- Tilting housing for a quadcopter's camera and the servo that turns it.
- Datum: tilt axis along x, midway between two side cheeks whose inner faces are at x = ±29.75; y aft, z up, in mm.
- Camera: 19 x 13 x 19, centred at (0, -15, -12), M2 threads in both sides, 14 mm lens forward to y = -34.5. This part holds its right side.
- Servo: x = -25 to -2.5, y = ±6.1, z = -21.5 to 11. It comes in on a separate lid from the left, which seats at x = -25.25 and has a 3 mm lip.
- Lid screws: 2.2 tapping, vertical, at (-21, -10), from above and below.
- Right pivot: an M3 screw on the axis, reaching 3.5 into the box from x = 29.25.
- Two flat leads, 3.3 and 2.4 wide, leave upward near (-4, 7).
- 50 g complete, at 3 g. Sun, dust, 40 °C. 15,000 a year.

The camera and the servo enter from the left, so the part is a cup with its open side there. Its rim is 47 x 39 mm, just enough for camera and servo one behind the other. The load is only 1.5 N, and 1.6 mm walls carry it. I choose ASA because it stands sunlight.

Injection moulding wants draft, so the cup narrows by 1° toward its closed right end. A post there reaches in to the camera's side. It is hollow from outside, so a driver reaches the M2 screw, which bears on a 2 mm floor. A boss on the tilt axis takes a 4 mm long M3 insert for the pivot.

The lens hole is 14.4 mm and flares outward at 120°. The lens ends over 1 mm ahead of the wall, which keeps the wall out of the picture; the flare only takes off the hole's sharp edge. A 13 x 6 mm slot on top lets both leads move as the box tilts. These openings and the lid's screw holes lie across the mould's opening direction, so three slides form them.

CAD program (build123d, mm):

```python
"""Camera box."""

import math
from build123d import *

INSERT_D, INSERT_L = 4, 4  # heat-set: its 4.6 knurl melts in; drawn at the size of its hole
TAPPING_HOLE = 2.5
TAPPING_BOSS = 4.8
DRAFT = 1
MOULD_PLAY = 0.2
INSIDE_R = 0.8
BOX_HALF, BOX_FRONT, BOX_BACK, BOX_LOW, BOX_HIGH = 29.25, -33.5, 13.5, -24.5, 14.5  # at the lid; the draft narrows it to the right
BOX_WALL, BOX_R, BOX_CHAMFER = 1.6, 1.5, 3
BOX_MID = ((BOX_FRONT + BOX_BACK) / 2, (BOX_LOW + BOX_HIGH) / 2)
LID_T = 4
LID_SCREW, SPOT_FACE = (-21, -10), 0.4
LEAD_SLOT = (-4, 7, 13, 6)  # x, y, length, width
CAMERA_W = 19
CAMERA_AXIS = (-15, -12)
LENS_D = 14
POST_D, POST_BORE, POST_FLOOR, BOSS_D = 7.6, 4.6, 2, 9  # the camera's posts at their tips; bosses for inserts
UP = (Align.CENTER, Align.CENTER, Align.MIN)
DOWN = (Align.CENTER, Align.CENTER, Align.MAX)


def drafted(profile, depth, angle=DRAFT):
    """The profile drawn out along its normal, with sides that lean in by angle."""
    plane = Plane(profile.faces()[0])
    with BuildPart() as prism:
        extrude(profile, amount=depth)
        draft(prism.faces() - prism.faces().filter_by(plane), plane, math.copysign(angle, depth))
    return prism.part


def lean(depth, angle=DRAFT):
    return depth * math.tan(math.radians(angle))


BOX_SIDE = Plane.YZ.offset(LID_T - BOX_HALF)  # the open side of the box, where the lid seats
BOX_SIZE, BOX_L = (BOX_BACK - BOX_FRONT, BOX_HIGH - BOX_LOW), 2 * BOX_HALF - LID_T
LID_SCREWS = [Location((*LID_SCREW, z), (turn, 0, 0)) for z, turn in ((BOX_HIGH - SPOT_FACE, 0), (BOX_LOW + SPOT_FACE, 180))]


def box_outline(inset, radius=0.0):
    with BuildSketch() as outline:
        with Locations(BOX_MID):
            Rectangle(BOX_SIZE[0] - 2 * inset, BOX_SIZE[1] - 2 * inset)
        if radius:
            fillet(outline.vertices(), radius)
    return outline.sketch


def box_body(inset, radius):
    """The outside of the box or, inset by the wall, its room."""
    prism = drafted(BOX_SIDE * box_outline(inset), BOX_L - inset)
    with BuildPart() as body:
        add(prism)
        chamfer(body.edges().group_by(Axis.X)[-1].sort_by(Axis.Z)[0], BOX_CHAMFER - inset / 2)  # bevel along the lower right edge
        fillet(body.edges() - body.faces().sort_by(Axis.X)[0].edges(), radius)
    return body.part


def camera_post(side, root):
    """A post from the camera's side out to a wall at x = side * root."""
    with BuildPart() as post:
        with Locations(Location((side * CAMERA_W / 2, *CAMERA_AXIS), (0, side * 90, 0))):
            Cone(POST_D / 2, POST_D / 2 + lean(root - CAMERA_W / 2), root - CAMERA_W / 2, align=UP)
    return post.part


def post_bore(side):
    """The way for a camera screw and its driver."""
    depth = BOX_HALF - CAMERA_W / 2 - POST_FLOOR
    with BuildPart() as bore:
        with Locations(Location((side * (BOX_HALF - depth), *CAMERA_AXIS), (0, side * 90, 0))):
            Cone(POST_BORE / 2, POST_BORE / 2 + lean(depth), depth, align=UP)
            Cylinder(TAPPING_HOLE / 2, POST_FLOOR, align=DOWN)
    return bore.part


def box_room():
    hollow, post = box_body(BOX_WALL, INSIDE_R), camera_post(1, BOX_HALF - BOX_WALL)
    with BuildPart() as room:
        add(hollow)
        add(post, mode=Mode.SUBTRACT)
        with Locations(Plane.YZ.offset(BOX_HALF - BOX_WALL)):  # boss for the pivot's insert
            Cone(BOSS_D / 2, BOSS_D / 2 + lean(INSERT_L), INSERT_L, align=DOWN, mode=Mode.SUBTRACT)
        fillet([edge for root in room.faces().sort_by(Axis.X)[-1].inner_wires() for edge in root.edges()], INSIDE_R)
    return room.part


outside, room, bore = box_body(0, BOX_R), box_room(), post_bore(1)
with BuildPart() as box:
    add(outside)
    add([room, bore], mode=Mode.SUBTRACT)
    with Locations(Plane.YZ.offset(BOX_HALF)):
        Hole(INSERT_D / 2, BOX_WALL + INSERT_L)
    with Locations(Location((0, BOX_FRONT, CAMERA_AXIS[1]), (90, 0, 0))):
        CounterSinkHole(LENS_D / 2 + MOULD_PLAY, LENS_D / 2 + 2, 2 * BOX_WALL, 120)
    with Locations(LID_SCREWS):
        Cylinder(TAPPING_BOSS / 2, SPOT_FACE, align=UP, mode=Mode.SUBTRACT)
        Cylinder(TAPPING_HOLE / 2, BOX_WALL, align=DOWN, mode=Mode.SUBTRACT)
    with BuildSketch(Plane.XY.offset(BOX_HIGH)):
        with Locations(LEAD_SLOT[:2]):
            SlotOverall(*LEAD_SLOT[2:])
    extrude(amount=-2 * BOX_WALL, mode=Mode.SUBTRACT)

result = box.part
```
